- Main pressure shell of a DN65 PN16 ball valve. Datum: ball centre; x toward this part's pipe flange, z up the stem.
- Pipe: face at x = 111, rim 180, raised face 118 × 3, four 18 mm holes on a 145 circle at 45°.
- Ceramic liner, bedded in at least 0.25 mm of silicone: 107.5 across to x = 25.5, then tapering to 81 at x = 50.
- Ceramic sleeve: tube 69.7, flange 109.7 with its back at x = 105, on a ring 100 × 75 × 1.
- Cap: 123.9 spigot ending at x = −26, sealed by a 110 × 3 O-ring; six M12 studs on a 150 circle, first one horizontal.
- Stem retainer: M36 × 1.5, shoulder at z = 64.5. Above it, 40 mm packing; the gland's shoulder, at z = 90 when new, must be able to sink 3 mm. Two M12 gland studs at y = ±36.
- 16 bar, tested at 24; −20 to 150 °C; slurry stays inside the lining.
- 1,000 a year.

The shell must hold 24 bar and keep the cap's bolt load off the ceramic. The pipe's bolts do load it: their gasket presses on the sleeve's flange, which the shell backs through the 1 mm ring. It has a deep cavity and branches in two directions, so I sand-cast it in steel with a core, then machine the fits.

The chamber is 122 mm over a 108 mm pocket: a 7 mm wall, with 2.4 × 54 / 7 = 19 MPa of hoop stress. The neck is 82 over 70, leaving 6 mm.

The mould parts through pipe and stem. The joint flange is therefore webbed between its two upper lobes and between its two lower ones, and its back and the top pad have 1.2° of draft.

The cap's recess is 124 mm wide and stops the spigot on steel at x = −26. Behind it a 2.3 mm deep rebate squeezes the 3 mm O-ring by 23%. The top pad is about 10 mm thick, and about 14 mm round the gland studs for their threads. At the pipe end a 0.5 mm deep recess centres the sleeve's cushion ring.

CAD program (build123d, mm):

```python
"""Body."""

from functools import cache
from math import radians, tan
from build123d import *

END = 111
FLANGE_D, FLANGE_T, RAISED_D, RAISED_H = 180, 18, 118, 3
FLANGE_BACK, FLANGE_FRONT = END - FLANGE_T, END - RAISED_H
BOLT_CIRCLE, BOLT_HOLE = 145, 18
BOLTS = PolarLocations(BOLT_CIRCLE / 2, 4, 45).locations
NECK_D, CHAMBER_D, NECK_R, CAST_R = 82, 122, 4, 3
TAPER_X, CHAMBER_END, SHOULDER_X, SHOULDER_D = 28, 43, 55, 102
DRAFT = tan(radians(1.2))
LABEL_X, LABEL_L, LABEL_H = 11, 38, 32  # pad on the chamber
MARK_H, RIB_W, RIB_H, RIB_END, RELIEF = 21, 18, 3.5, 86, 1.5  # pad and rib on the neck
BOSS_D, PAD_D, PAD_W, PAD_T, PAD_TOP = 54, 97, 57, 10, 86
STUD_BOSS_D, STUD_BOSS_T = 20, 14  # the pad is this thick round the gland studs
JOINT_X, JOINT_GAP, BODY_LOBE_T, CAP_LOBE_T = -30, 6, 14, 14
CAP_FACE, LOBE_BACK = JOINT_X - JOINT_GAP, JOINT_X + BODY_LOBE_T
NUT_X = CAP_FACE - CAP_LOBE_T
JOINT_D, LOBE_R, LOBE_BLEND, LOBE_EDGE, CROWN_W, CROWN_H = 146, 13, 32, 2.5, 52, 82
STUD_CIRCLE = 150
STUDS = PolarLocations(STUD_CIRCLE / 2, 6).locations
STUD_BACKS = [(LOBE_BACK - abs(y) * DRAFT, y, z) for y, z, _ in (s.position for s in STUDS)]  # where the tapped holes come out
SPIGOT_D, SPIGOT_X = 124, -26  # the spigot alone centres the cap, and bottoms steel on steel
BODY_RING_D, BODY_CORD, BODY_REBATE = 110, 3, 2.3  # O-ring under the spigot
BODY_REBATE_D = BODY_RING_D + 2 * BODY_CORD
M12 = 12
FACE_D = 110
EDGE = 0.5
LEAD_IN = 0.8
SLEEVE_D = 70
FACE_T = 7
SLEEVE_CHAMFER = 2
SHIM_D = 100
SHIM_T = 1
SHIM_SEAT_D, SLEEVE_BACK = SHIM_D + 0.8, END - FACE_T + SHIM_T
POCKET_D = 108
BODY_CONE_X = 26
FLOOR_D = 82
FLOOR_X = 50
RETAINER_M = 36
BOX_D, BOX_Z = 40, 64.5
EAR_Y = 36
EARS = [(0, -EAR_Y), (0, EAR_Y)]
UP = (Align.CENTER, Align.CENTER, Align.MIN)


def outline(*corners):
    """A polygon; a corner given as (u, v, radius) is rounded."""
    with BuildSketch() as sketch:
        with BuildLine():
            Polyline([c[:2] for c in corners], close=True)
        make_face()
        for u, v, radius in (c for c in corners if len(c) == 3):
            fillet(sketch.vertices().sort_by_distance((u, v, 0))[0], radius)
    return sketch.sketch


def turned(axis, *corners):
    """A solid of revolution: corners are (x, r) about Axis.X, or (r, z) about Axis.Z."""
    with BuildPart() as solid:
        with BuildSketch(Plane.XZ):
            add(outline(*corners))
        revolve(axis=axis)
    return solid.part


def lobed_outline(webbed=False):
    """The joint flange. The body's is webbed between its upper and its lower lobes, so that it draws sideways."""
    with BuildSketch() as lobed:
        Circle(JOINT_D / 2)
        with Locations(STUDS):
            Circle(LOBE_R)
        if webbed:
            Rectangle(STUD_CIRCLE / 2, 2 * (STUDS[1].position.Y + LOBE_R))
        fillet([v for v in lobed.vertices() if abs(Vector(v).length - JOINT_D / 2) < 0.01 and abs(v.X) > CROWN_W * 0.6], LOBE_BLEND)
        half = [(0, CROWN_H, 300), (-CROWN_W / 2, CROWN_H - 1, CAST_R), (-CROWN_W / 2 - 12, CROWN_H - 20)]
        half += [(u, -v, *r) for u, v, *r in half[:0:-1]]  # the lower crown mirrors the upper
        add(outline(*half, *[(-u, -v, *r) for u, v, *r in half]))
        fillet([v for v in lobed.vertices() if 1.5 < abs(v.X) - CROWN_W / 2 < 6], CAST_R)
    return lobed.sketch


def raised_pad(length, width, height=6):
    """A cast-on pad with its top on z = 0 and flanks that spread down into the wall."""
    with BuildPart() as pad:
        with BuildSketch():
            RectangleRounded(length, width, 2)
        with BuildSketch(Plane.XY.offset(-height)):
            RectangleRounded(length + height / 2, width + height / 2, 2 + height / 4)
        loft()
        fillet(pad.edges().group_by(Axis.Z)[-1], 1)
    return pad.part


def pipe_flange():
    """Corners of the flange at +x, from the neck to the axis."""
    return [(FLANGE_BACK, NECK_D / 2, NECK_R), (FLANGE_BACK, FLANGE_D / 2, 1), (FLANGE_FRONT, FLANGE_D / 2, 1),
            (FLANGE_FRONT, RAISED_D / 2), (END, RAISED_D / 2), (END, 0)]


def flat_face(part, axis, at):
    """The largest face that lies square to the axis there."""
    return part.faces().filter_by(axis).filter_by_position(axis, at - 0.01, at + 0.01).sort_by(SortBy.AREA)[-1]


def flange_edges(part, raised_x, *faces_x):
    """Both edges of the raised face, and the bolt holes' mouths in the faces at faces_x."""
    mouths = [e for x in faces_x for e in flat_face(part, Axis.X, x).edges().group_by(SortBy.RADIUS)[0]]
    return [*flat_face(part, Axis.X, raised_x).edges(), *mouths]


def lining_room(cone_x):
    """What is bored and drilled out of a casting whose pipe flange is at +x."""
    with BuildPart() as room:
        add(turned(Axis.X, (JOINT_X, 0), (JOINT_X, POCKET_D / 2), (cone_x, POCKET_D / 2), (FLOOR_X, FLOOR_D / 2),
                   (FLOOR_X, SLEEVE_D / 2), (END - FACE_T - SLEEVE_CHAMFER, SLEEVE_D / 2),
                   (END - FACE_T, SLEEVE_D / 2 + SLEEVE_CHAMFER), (END - FACE_T, SHIM_SEAT_D / 2),
                   (SLEEVE_BACK - EDGE, SHIM_SEAT_D / 2), (SLEEVE_BACK - EDGE, FACE_D / 2), (END, FACE_D / 2), (END, 0)))
        with BuildSketch(Plane.YZ.offset(END)):
            with Locations(BOLTS):
                Circle(BOLT_HOLE / 2)
        extrude(amount=-FLANGE_T)
    return room.part


def body_joint_flange():
    """Its back has draft both ways from the parting, y = 0."""
    with BuildPart() as joint:
        with BuildSketch(Plane.YZ.offset(JOINT_X)):
            add(lobed_outline(webbed=True))
        extrude(amount=2 * BODY_LOBE_T)
        split(bisect_by=Plane((LOBE_BACK, 0, 0), z_dir=(-1, -DRAFT, 0)))
        fillet(joint.faces().sort_by(Axis.X)[-1].edges(), LOBE_EDGE)
        split(bisect_by=Plane.ZX)
        mirror(about=Plane.ZX)
    return joint.part


def top_pad():
    """Carries the gland studs in a rib on its underside; underside and flanks have draft."""
    root, rise = BOSS_D / 2 - 0.1, PAD_D * DRAFT
    with BuildPart() as pad:
        for depth in (STUD_BOSS_T, PAD_T):
            under = PAD_TOP - depth
            with BuildSketch(Plane.YZ):
                ridge = under - rise / 2
                Polygon((0, ridge), (PAD_D, ridge + rise), (PAD_D, PAD_TOP), (-PAD_D, PAD_TOP), (-PAD_D, ridge + rise), align=None)
            extrude(amount=PAD_W, both=True)
            add(turned(Axis.Z, (0, under - 5), (root, under - 5), (root, under, NECK_R), (root + 5, under), (0, PAD_TOP - 1)))  # blend
            if depth == STUD_BOSS_T:
                with BuildSketch():
                    SlotCenterToCenter(2 * EAR_Y, STUD_BOSS_D, rotation=90)
                extrude(amount=PAD_TOP, mode=Mode.INTERSECT)
        with BuildSketch() as plan:
            Circle(PAD_D / 2)
            tip = PAD_W / 2 - END * DRAFT
            Polygon((PAD_W / 2, 0), (tip, END), (-tip, END), (-PAD_W / 2, 0), (-tip, -END), (tip, -END), mode=Mode.INTERSECT)
            fillet([v for v in plan.vertices() if abs(v.Y) > 1], CAST_R)
        extrude(amount=PAD_TOP, mode=Mode.INTERSECT)
    return pad.part


@cache
def body_outside():
    """The body before anything is bored."""
    with BuildPart() as body:
        add(Rot(180, 0, 0) * turned(Axis.X, (NUT_X, 0), (NUT_X, CHAMBER_D / 2), (TAPER_X, CHAMBER_D / 2, 30),
                                    (CHAMBER_END, SHOULDER_D / 2 + 4, 4), (CHAMBER_END + 2, SHOULDER_D / 2, CAST_R),
                                    (SHOULDER_X, SHOULDER_D / 2, 6), (SHOULDER_X + 2, NECK_D / 2, NECK_R), *pipe_flange()))
        Cylinder(BOSS_D / 2, PAD_TOP, rotation=(0, 0, 180), align=UP)
        fillet([e for e in body.edges(Select.NEW) if e.geom_type == GeomType.BSPLINE], CAST_R)
        split(bisect_by=Plane.YZ.offset(JOINT_X))
        add([body_joint_flange(), top_pad()])
        root = CHAMBER_D / 2 - 0.1
        add(turned(Axis.X, (JOINT_X, root + 7), (LOBE_BACK - 2, root + 7),
                   (LOBE_BACK - 2, root, 6), (0, root), (0, 0), (JOINT_X, 0)))  # blend
        # pads for the size and material marks, and the rib on top of the neck
        rib_x, rib_l = (SHOULDER_X + RIB_END) / 2 - 1, RIB_END - SHOULDER_X - 2
        add(Plane.XZ.offset(CHAMBER_D / 2 + RELIEF) * Pos(LABEL_X, 0) * raised_pad(LABEL_L, LABEL_H))
        add(Plane.XZ.offset(NECK_D / 2 + RELIEF) * Pos(rib_x, 0) * raised_pad(rib_l, MARK_H))
        add(Pos(rib_x, 0, NECK_D / 2 + RIB_H) * raised_pad(rib_l, RIB_W))
    return body.part


with BuildPart() as body:
    add(body_outside())
    add(lining_room(BODY_CONE_X), mode=Mode.SUBTRACT)
    with Locations(Plane.ZY.offset(-JOINT_X)):
        for diameter, floor in ((SPIGOT_D, SPIGOT_X), (BODY_REBATE_D, SPIGOT_X + BODY_REBATE)):
            Cylinder(diameter / 2, 2 * (floor - JOINT_X), mode=Mode.SUBTRACT)
    with BuildSketch(Plane.YZ.offset(JOINT_X)):
        with Locations(STUDS):
            Circle(M12 / 2)
    extrude(amount=BODY_LOBE_T + 1, mode=Mode.SUBTRACT)
    with Locations(STUD_BACKS):
        Cone(M12 / 2 - EDGE, M12 / 2 + 3 * EDGE, 4 * EDGE, rotation=(0, 90, 0), mode=Mode.SUBTRACT)
    for diameter, floor in ((BOX_D, BOX_Z), (RETAINER_M, 0)):
        with Locations((0, 0, floor)):
            Cylinder(diameter / 2, PAD_TOP, align=UP, mode=Mode.SUBTRACT)
    chamfer(body.edges().filter_by(GeomType.CIRCLE).sort_by_distance((0, 0, PAD_TOP + 1))[0], LEAD_IN)
    with Locations([(x, y, PAD_TOP) for x, y in EARS]):
        Hole(M12 / 2, STUD_BOSS_T + 1)
    chamfer(flange_edges(body, END, FLANGE_FRONT, FLANGE_BACK), EDGE)
    for axis, at in ((Axis.X, JOINT_X), (Axis.Z, PAD_TOP)):
        chamfer(flat_face(body, axis, at).outer_wire().edges(), EDGE)

result = body.part
```
